The player's thumb pushes this knob to work the stick of a small arcade game, with up to 50 N from any side. It is cemented for good to a plastic neck that is 5.0 mm across at its end, 14 mm above the deck, and thickens downwards with 1 degree of draft a side; the neck's root blend ends 3 mm above the deck, and the knob must stay clear of it. 100,000 a year are needed, in a bright colour that won't rub off.

A 15 mm ball suits a thumb and looks the same from every side. It is injection moulded in red ABS, so the colour goes right through, and parted at its equator, where both halves release.

The neck ends 3 mm above the ball's centre. That puts the ball's lowest edge, round the neck, about 4 mm above the deck, 1 clear of the blend, and gives about 10 mm of seat to carry the sideways push.

A solid ball would sink as it cools, so it is cored from below to 7 mm. Four ribs, 1.6 mm wide at the mouth and 1.9 at the top, reach in from the core's wall to a 5.06 mm seat. The seat has the neck's own draft, so the 0.03 mm gap a side is even for the cement, and the spaces between the ribs take any excess. About 4 mm of plastic remains at the sides and 4.5 at the crown.

CAD program (FreeCAD, mm):

```python
"""Ball top. The origin is the ball's centre, 11 mm above the deck; z points up, away from the deck."""

from math import radians, tan
import FreeCAD as App
import Part
from FreeCAD import Vector

DRAFT = 1
BALL_D = 15
NECK_D = 5
BALL_SEAT = 3  # the neck ends so far above the ball's centre


def post(d, height, draft=DRAFT):
    """A drafted boss or bore that stands on the origin, d across at its tip."""
    return Part.makeCone(d / 2 + height * tan(radians(draft)), d / 2, height)


def rectangle(x, length, width, z):
    """A rectangular wire at height z, centred on (x, 0)."""
    a, b = length / 2, width / 2
    return Part.makePolygon(
        [
            Vector(x - a, -b, z),
            Vector(x + a, -b, z),
            Vector(x + a, b, z),
            Vector(x - a, b, z),
            Vector(x - a, -b, z),
        ]
    )


# Cored from below; four ribs seat on the neck
spread = 2 * BALL_D * tan(radians(DRAFT))
rib = Part.makeLoft(
    [
        rectangle(3.6, 4, 1.4, 0),
        rectangle(3.6, 4 + spread, 1.4 + spread, BALL_D),
    ],
    True,
)
core = post(7, BALL_D)
for i in range(4):
    core = core.cut(rib.rotated(Vector(0, 0, 0), Vector(0, 0, 1), 90 * i))
# Turned 45 degrees to keep the cone's seam off the rib seats
neck = post(NECK_D + 0.06, BALL_D).rotated(Vector(0, 0, 0), Vector(0, 0, 1), 45)
core = core.fuse(neck).removeSplitter()

ball = Part.makeSphere(BALL_D / 2).cut(
    core.translated(Vector(0, 0, BALL_SEAT - BALL_D))
)

result = ball
Part.show(result)
```
